Design the pivot pin for two crossed levers in a pair of hand shears. It has to let one lever turn without play, and a technician must be able to tighten it with a screwdriver as the joint wears, by at least 0.3 mm.

Heights are from the outer face of the upper lever, going down. The upper lever is 3 mm thick and turns on the pin; its hole is reamed to 5 mm H7, with 0.2 mm chamfers. The lower lever, from 3 to 6 mm, is tapped M5 x 0.5, with its mouth chamfered at 90 degrees to 5.4 mm, and carries the pin. A thin M5 x 0.5 nut, 2.5 mm thick, locks it from below.

The worst squeeze puts 1,390 N across the pin at the upper lever. The blades also pull the levers apart with 50 to 80 N. The joint is oiled and handled daily. Quantity: 10,000 a year.

Bending just above the tapped lever decides the material. The load acts about 2 mm from the first thread: 1,390 × 2 / 8.3 = 335 MPa in the root. Bolt steel 23MnB4, toughened to a yield of about 900 MPa, leaves room for the nut's tension. The screw is cold headed, slotted, thread rolled, toughened, ground on the journal and nickel plated.

The journal is 4.97 mm in diameter, so it runs with 0.03 mm of clearance. It is 2.2 mm long. A 4.68 mm neck below it gives the rolled thread its run-out, and can sink about 0.4 mm into the tapped hole's chamfer: that is the travel for taking up wear.

The domed head, 6.6 mm across, holds the upper lever down. It has a 0.2 mm radius beneath, which the hole's chamfer clears, and a slot 1 mm wide and 1.2 mm deep. At 9.5 mm under the head, the screw passes 1 mm beyond the nut.

The part in FreeCAD (millimetres):

```python
"""Pivot screw."""

import math

import FreeCAD as App
import Part
from FreeCAD import Vector

THREAD, PITCH = 5, 0.5                          # M5 x 0.5
BORE = THREAD
JOURNAL_D, JOURNAL_L = BORE - 0.03, 2.2         # stops short of the lower lever, so that all play and wear are taken up
NECK_D, THREAD_AT = THREAD - 0.65 * PITCH, JOURNAL_L + 1.5 * PITCH      # run-out of the rolled thread
SCREW_L, POINT = 9.5, 0.4                       # with its chamfered end
HEAD_D, HEAD_H, HEAD_RIM, UNDER_R = 6.6, 2, 0.7, 0.2
SLOT_W = 1
SLOT_DEPTH = 1.2

# domed head: radius of the crown, and half the angle from its top to the rim
rise = HEAD_H - HEAD_RIM
crown_r = ((HEAD_D / 2) ** 2 + rise ** 2) / (2 * rise)
half_angle = math.asin(HEAD_D / 2 / crown_r) / 2

crown = Part.Arc(
    Vector(0, 0, HEAD_H),
    Vector(crown_r * math.sin(half_angle), 0, HEAD_H - crown_r * (1 - math.cos(half_angle))),
    Vector(HEAD_D / 2, 0, HEAD_RIM),
).toShape()
head = Part.makePolygon([
    Vector(HEAD_D / 2, 0, HEAD_RIM),
    Vector(HEAD_D / 2, 0, 0),
    Vector(JOURNAL_D / 2 + UNDER_R, 0, 0),
])
under = Part.Arc(
    Vector(JOURNAL_D / 2 + UNDER_R, 0, 0),
    Vector(JOURNAL_D / 2 + UNDER_R * (1 - math.sqrt(0.5)), 0, -UNDER_R * (1 - math.sqrt(0.5))),
    Vector(JOURNAL_D / 2, 0, -UNDER_R),
).toShape()
shank = Part.makePolygon([
    Vector(JOURNAL_D / 2, 0, -UNDER_R),
    Vector(JOURNAL_D / 2, 0, -JOURNAL_L),
    Vector(NECK_D / 2, 0, -JOURNAL_L),
    Vector(NECK_D / 2, 0, -THREAD_AT),
    Vector(THREAD / 2, 0, -THREAD_AT),
    Vector(THREAD / 2, 0, -SCREW_L + POINT),
    Vector(THREAD / 2 - POINT, 0, -SCREW_L),
    Vector(0, 0, -SCREW_L),
    Vector(0, 0, HEAD_H),
])
profile = Part.Face(Part.Wire([crown] + head.Edges + [under] + shank.Edges))
screw = profile.revolve(Vector(0, 0, 0), Vector(0, 0, 1), 360)

slot = Part.makeBox(
    2 * HEAD_D, SLOT_W, 2 * SLOT_DEPTH,
    Vector(-HEAD_D, -SLOT_W / 2, HEAD_H - SLOT_DEPTH),
)

result = screw.cut(slot)
Part.show(result)
```
